- One side of a hollow arm that carries a rover's rear wheel from the chassis corner. A top panel with the opposite side, a floor and an end plate complete the arm.
- Datum: chassis corner at its underside; x outward along the diagonal, z up. This side lies at negative y.
- The chassis wall runs back from the corner at 45° to x.
- The top panel's upper face lies at z = 155. This side meets it along a corner from (103, -56) to (-11, -14); the panel's own edge stops 2 inside that, from (103, -54) to (-10, -13), which leaves room for this side's thickness.
- The end plate is 14 thick, its outer face at x = 103, its side at y = -56 less this panel's thickness.
- The floor's upper face is at z = 0 as far as x = 6; from there its underside rises to z = 50 at x = 81. The arm is 112 wide outside.
- Wheel load on the whole arm: 515 N up at x = 161, and 412 N sideways at the ground, 420 below the datum.
- Outdoors, sand and stones. Four a year.

The side force acts about 523 mm below the arm's middle and twists it with 412 × 0.523 = 215 Nm. A closed box takes that easily: 215,000 / (2 × 110 × 101 × 1.9) = 5 MPa of shear. So this panel has to close the box along every edge.

I fold it from one piece of 1.9 mm 5052, which bends without cracking and welds well. An upright cheek stands at y = -56. A slanted triangle leans in from it to meet the narrowing top panel, so that corner needs no separate piece and no extra weld.

Two 18 mm flanges, one on the triangle and one on the cheek, lie flat on the chassis wall with five holes for 3.2 mm rivets. They stop 6 mm short where they meet, to keep the folds apart. Four 4.5 mm holes take M4 screws into the edge of the end plate. The blank is laser-cut and needs three folds.

The part in build123d (millimetres):

```python
"""Arm side."""

from math import radians, sqrt, tan
from build123d import *

TRACK = 800
BELLY_Z = 420
STEER_Z = 472  # mounting face of the steering actuators
CLEARANCE = {3: 3.4, 4: 4.5, 5: 5.5, 6: 6.6}
LEAD = 0.5  # lead-in chamfer
RIVET_HOLE = 3.3
SKIN = 1.9
LIP = 18  # riveting flanges
RING_D = 112
MOUNT_BACK = 58
MOUNT_H = 103
HALF_W = 286
ARM_L = (TRACK / 2 - HALF_W) * sqrt(2) - MOUNT_BACK
ARM_HALF, ARM_LOW, ARM_RIDGE, ARM_KNEE, ARM_HEEL, RIB_T = RING_D / 2, STEER_Z - BELLY_Z, 14, 44, 6, 14
ARM_HIGH = ARM_LOW + MOUNT_H
Y = Vector(0, 1, 0)
Z = Vector(0, 0, 1)
BOTH = (-1, 1)


def facing(way, *points):
    return [Plane(origin=p, z_dir=way).location for p in points]


def sunk(places, depth):
    return [p * Pos(0, 0, -depth) for p in places]


def cheek_way(side):
    return Vector(1, side, 0).normalized()


def on_wall(side, along, z):
    """A point on a rear arm's riveting flange, measured from the chassis corner."""
    return Vector((SKIN - along) / sqrt(2), side * (SKIN + along) / sqrt(2), z)


ARM_FOOT, ARM_CREST = ARM_HALF * sqrt(2) - SKIN, ARM_RIDGE * sqrt(2) - SKIN
ARM_RIVETS = [p for s in BOTH for p in facing(cheek_way(s), on_wall(s, ARM_FOOT + 11, 28),
                                              *[on_wall(s, ARM_FOOT + 10 + (ARM_CREST - ARM_FOOT) * f, ARM_KNEE + 5 + (ARM_HIGH - ARM_KNEE) * f) for f in (0.16, 0.39, 0.62, 0.85)])]
RIB_SCREWS = [p for s in BOTH for p in facing(Y * s, *[(ARM_L - RIB_T / 2, s * ARM_HALF, ARM_LOW + z) for z in (12, 34, 56, 78)]) + facing(Z, (ARM_L - RIB_T / 2, s * 30, ARM_HIGH))]


def outline(points, plane=Plane.XY, radius=0):
    with BuildSketch(plane) as sketch:
        with BuildLine():
            Polyline(*points, close=True)
        make_face()
        if radius:
            fillet(sketch.vertices(), radius)
    return sketch.sketch


def prism(points, plane, depth, radius=0, mode=Mode.ADD):
    extrude(outline(points, plane, radius), amount=depth, dir=plane.z_dir, mode=mode)


def oblong(x0, x1, y0, y1):
    return [(x0, y0), (x1, y0), (x1, y1), (x0, y1)]


def drilled(places, d, depth):
    with Locations(*sunk(places, depth / 2)):
        Hole(d / 2, depth / 2)


def cleared(places, m, depth):
    drilled(places, CLEARANCE[m], depth)


def riveted(places):
    drilled(sunk(places, -LEAD), RIVET_HOLE, 2 * SKIN + 1)


def flange(a, b, way, width=LIP, insets=(0, 0)):
    """A rectangular flange on the edge a-b, short of its ends by the insets."""
    a, b = Vector(a), Vector(b)
    along = (b - a).normalized()
    a, b = a + along * insets[0], b - along * insets[1]
    return [a, b, b + way * width, a + way * width]


def set_back(points, origin, way):
    """What lies of a panel beyond a bend's tangent line."""
    kept = []
    for p, q in zip(points, points[1:] + points[:1]):
        u, v = (p - origin).dot(way), (q - origin).dot(way)
        kept += [p] * (u >= 0) + ([p + (q - p) * (u / (u - v))] if u * v < 0 else [])
    return kept


def folded(t, outward, base, *flanges):
    """Sheet metal from the mould lines of one skin. A flange is (parent panel, corners); its first two corners lie on the fold. Inside radii are 1.1 t, 1.3 t from 3 mm."""
    drawn = [[Vector(p) for p in points] for points in (base, *[f[1] for f in flanges])]
    panels, normals, bends, inside = list(drawn), [outward], [], round(t * (1.1 if t < 3 else 1.3), 1)
    for child, (parent, _) in enumerate(flanges, 1):
        a, edge, normal = drawn[child][0], (drawn[child][1] - drawn[child][0]).normalized(), normals[parent]
        back, onward = [(v - edge * v.dot(edge)).normalized() for k in (parent, child) for v in [sum(drawn[k], Vector()) / len(drawn[k]) - a]]
        angle, hinge, convex = onward.get_angle(-back), onward.cross(back), onward.dot(normal) < 0
        radius = inside + t * convex
        setback = radius * tan(radians(angle / 2))
        normals.append(normal.rotate(Axis((0, 0, 0), hinge), angle))
        cuts = [(parent, a + back * setback, back), (child, a + onward * setback, onward)]
        for k, origin, way in cuts:
            panels[k] = set_back(panels[k], origin, way)
        bends.append((cuts, edge, normal, Axis(a + back * setback + normal * (-radius if convex else radius), hinge), angle))
    for points, normal in zip(panels, normals):
        plane = Plane(origin=points[0], z_dir=-normal)
        prism([tuple(plane.to_local_coords(p))[:2] for p in points], plane, t)
    for cuts, edge, normal, axis, angle in bends:
        spans = [[(p - origin).dot(edge) for p in panels[k] if abs((p - origin).dot(way)) < 1e-6] for k, origin, way in cuts]
        section = oblong(max(map(min, spans)), min(map(max, spans)), -t, 0)
        revolve(outline(section, Plane(origin=cuts[0][1], x_dir=edge, z_dir=edge.cross(normal))), axis, angle)


def arm_panels(s, first):
    """A rear arm's slanted facet and, folded from it, its cheek and the two flanges that are riveted to the chassis."""
    tip, crest = Vector(ARM_L, s * ARM_HALF, ARM_HIGH), on_wall(s, ARM_CREST, ARM_HIGH)
    knee, foot = on_wall(s, ARM_FOOT, ARM_KNEE), on_wall(s, ARM_FOOT, 0)
    return ([tip, crest, knee],
            (first, [tip, knee, foot, (ARM_HEEL, s * ARM_HALF, 0), (ARM_L - RIB_T - 8, s * ARM_HALF, ARM_LOW - SKIN), (ARM_L, s * ARM_HALF, ARM_LOW - SKIN)]),
            (first, flange(crest, knee, cheek_way(s).cross(knee - crest).normalized() * s, LIP, (6, 6))),
            (first + 1, flange(knee, foot, Vector(-1, s, 0).normalized(), LIP, (6, 0))))


(tip, crest, knee), *panels = arm_panels(-1, 0)
with BuildPart() as part:
    folded(SKIN, (crest - tip).cross(knee - tip).normalized(), [tip, crest, knee], *panels)
    riveted(ARM_RIVETS)
    cleared(RIB_SCREWS, 4, SKIN)

result = part.part
```
